- Closes the inner side of a robot gripper that hangs from a ladder rung. Students should see the mechanism through it.
- Datum: the servo axis, y toward the rung.
- Seven posts of 5.97 mm join it to a parallel plate 20 mm away. Finger pivots: (±31.0, 23.5). Wrist: (±31, -22) and (0, -46). Top: (0, 29). Horn stop: (18.4, -10.4).
- The pivots' places set the gripper's eye, which has only 1 mm of play on the rung.
- Worst load: 190 N from one pivot post, toward the rung.
- The horn's M3 screw, on the servo axis, must be reachable with a key when the gripper is closed up.
- Indoors; four a year.

Visibility and small numbers point to clear cast acrylic, cut by laser from 4 mm sheet.

Seven tight holes would fight each other. Only the two pivots and the two outer wrist posts locate the plate, so those four are reamed to 6 mm, in the jig that also serves the opposite plate. The other three are cut at 6.3 mm.

The outline is drawn tight round the posts, 77 mm wide. That leaves 4.5 mm of acrylic outside each pivot hole. A 190 N pull bears on 6 × 4 mm, which is 8 N/mm², modest for acrylic. The lower corners have a 20 mm radius.

An 8 mm hole over the servo axis lets the key through to the horn's screw, so the screw can be tightened without opening the hand.

The model, in OpenSCAD:

```openscad
// Cover plate. The servo axis is at (0, 218) here, so every y is 218 more than from that axis.

$fn = 96;

THIN = 4;
HAND_W = 77;
HAND_START = 165;
HAND_CORNER_R = 20;
FORK_BOLTS = [[-31, 196], [31, 196], [0, 172]];
TOP_BOLT = [0, 247];
TOP_R = 8;
ACCESS_D = 8;
POST_FIT = 6;  // the posts' holes: reamed where they locate, and cut by laser elsewhere
POST_CLEAR = 6.3;
SERVO_AT = 218;
FINGER_LEAN = 12;
TAIL_X = 36;
PIVOT_ALONG = 24;
HORN_OUTER_R = 18.5;
HORN_W = 7;
HORN_HUB_D = 11;
PAST_CENTRE = 6;
STOP_BOSS_D = 10;
PIVOT = [TAIL_X - PIVOT_ALONG * sin(FINGER_LEAN), SERVO_AT + PIVOT_ALONG * cos(FINGER_LEAN)];
HORN_FLANK = acos((HORN_HUB_D - HORN_W) / 2 / HORN_OUTER_R);
STOP_POST = polar(
    (HORN_W + STOP_BOSS_D) / 2, -HORN_FLANK - PAST_CENTRE,
    polar(HORN_OUTER_R, -PAST_CENTRE, [0, SERVO_AT])
);
FITTED_BOLTS = [FORK_BOLTS[0], FORK_BOLTS[1], [-PIVOT[0], PIVOT[1]], PIVOT];
FREE_BOLTS = [FORK_BOLTS[2], TOP_BOLT, STOP_POST];
eps = 0.01;

function polar(radius, degrees, centre = [0, 0]) =
    centre + radius * [cos(degrees), sin(degrees)];

// The outline drawn tight round circles [x, y, radius].
module wrapped(circles) {
    hull()
        for (c = circles)
            translate([c[0], c[1]])
                circle(c[2]);
}

module hand_outline() {
    corner = [HAND_W / 2 - HAND_CORNER_R, HAND_START + HAND_CORNER_R];
    ear = HAND_W / 2 - PIVOT[0];
    wrapped([
        [corner[0], corner[1], HAND_CORNER_R],
        [PIVOT[0], PIVOT[1], ear],
        [TOP_BOLT[0], TOP_BOLT[1], TOP_R],
        [-PIVOT[0], PIVOT[1], ear],
        [-corner[0], corner[1], HAND_CORNER_R]
    ]);
}

module holes(places, d) {
    for (p = places)
        translate([p[0], p[1], -eps])
            cylinder(d = d, h = THIN + 2 * eps);
}

difference() {
    linear_extrude(THIN)
        hand_outline();
    holes(FITTED_BOLTS, POST_FIT);  // H7: these set the eye's size and place
    holes(FREE_BOLTS, POST_CLEAR);
    holes([[0, SERVO_AT]], ACCESS_D);  // for the key, to the horn's screw
}
```
